Each of a drone's six arms has a fixed inner length between the hub and a folding joint. Design that length. Distances run outward from its inner end.

- Hub sleeve: 30.1 mm bore, covers 0 to 72. It has a pair of 3.3 mm rivet holes at 60, one on each side, and a 3 mm dowel at 40 that enters from below and sets the arm's rotation.
- Joint sleeve: 30.1 mm bore, covers 154 to 194. It has a like pair of rivet holes at 180, in the same horizontal plane.
- Both sleeves are aluminium and are also bonded on.
- The rotor's axis is at 608. It lifts with up to 115 N.
- Power and signal leads run inside, with a plug of 15.5 × 8.3 mm that must pass.
- Fertiliser and pesticide wet the arm.
- 1,800 a year, at a middling price.

The sleeves fix the outside at 30 mm and the length at 194, which leaves material and wall. The worst section is at the hub sleeve's mouth: 115 N × (608 - 72) mm = 62 N m. A 1 mm wall has a section modulus of 639 mm³, so the stress is 96 MPa. 6061-T6 yields at about 276.

Carbon tube would be lighter, but it costs more and makes aluminium sleeves corrode where fertiliser keeps the joint wet. Stock aluminium tube needs only sawing, drilling in a jig and black anodising.

The 3.3 mm rivet holes go through both walls at 60 and 180. They lie at the sides, on the neutral axis for lift, where they cost almost no strength. The dowel's hole is 3.05 mm, through the lower wall only, at 40. All three places are inside the sleeves, so the open span has no holes. The 28 mm bore passes the plug easily.

The part in build123d (millimetres):

```python
"""Inner tube, drawn along z from its inner end at z = 0. Its underside faces +x."""

from build123d import *

M3_CLEAR = 3.4
FOLD_R = 318
CLAMP_RS = (96, 134)
CLAMP_T = 8
TUBE_D, TUBE_WALL = 30, 1
ROOT_R = CLAMP_RS[0] - CLAMP_T / 2
ROOT_SEAT = 2
ROOT_RIVET = 62
DOWEL_HOLE = 3.05
RIVET_HOLE = 3.3
FORK_SEAT = -30
FORK_RIVET = -44
TONGUE_RIVET = 27
INNER_FROM = ROOT_R + ROOT_SEAT
INNER_TO = FOLD_R + FORK_SEAT
CROSS_RS = (ROOT_R + ROOT_RIVET, FOLD_R + FORK_RIVET, FOLD_R + TONGUE_RIVET)
ALONG = Rot(0, 90, 0)  # turns +z to +x
FORWARD = Rot(90, 0, 0)  # turns +z to -y


def tube(d, wall, length, holes=(), size=M3_CLEAR):
    """A tube along z with cross holes, each (z, turn from the y axis)."""
    with BuildPart() as p:
        with BuildSketch():
            Circle(d / 2)
            Circle(d / 2 - wall, mode=Mode.SUBTRACT)
        extrude(amount=length)
        for z, turn in holes:
            with Locations(Pos(0, 0, z) * Rot(0, 0, turn) * FORWARD):
                Cylinder(size / 2, d + 2, mode=Mode.SUBTRACT)
    return p.part


INNER_HOLES = [(r - INNER_FROM, 0) for r in CROSS_RS[:2]]
INNER_DOWEL = Pos(TUBE_D / 2, 0, CLAMP_RS[1] - INNER_FROM) * ALONG
length = INNER_TO - INNER_FROM
holes = INNER_HOLES
dowel = INNER_DOWEL

with BuildPart() as p:
    add(tube(TUBE_D, TUBE_WALL, length, holes, RIVET_HOLE))
    with Locations(dowel):
        Hole(DOWEL_HOLE / 2, 3)

result = p.part
```
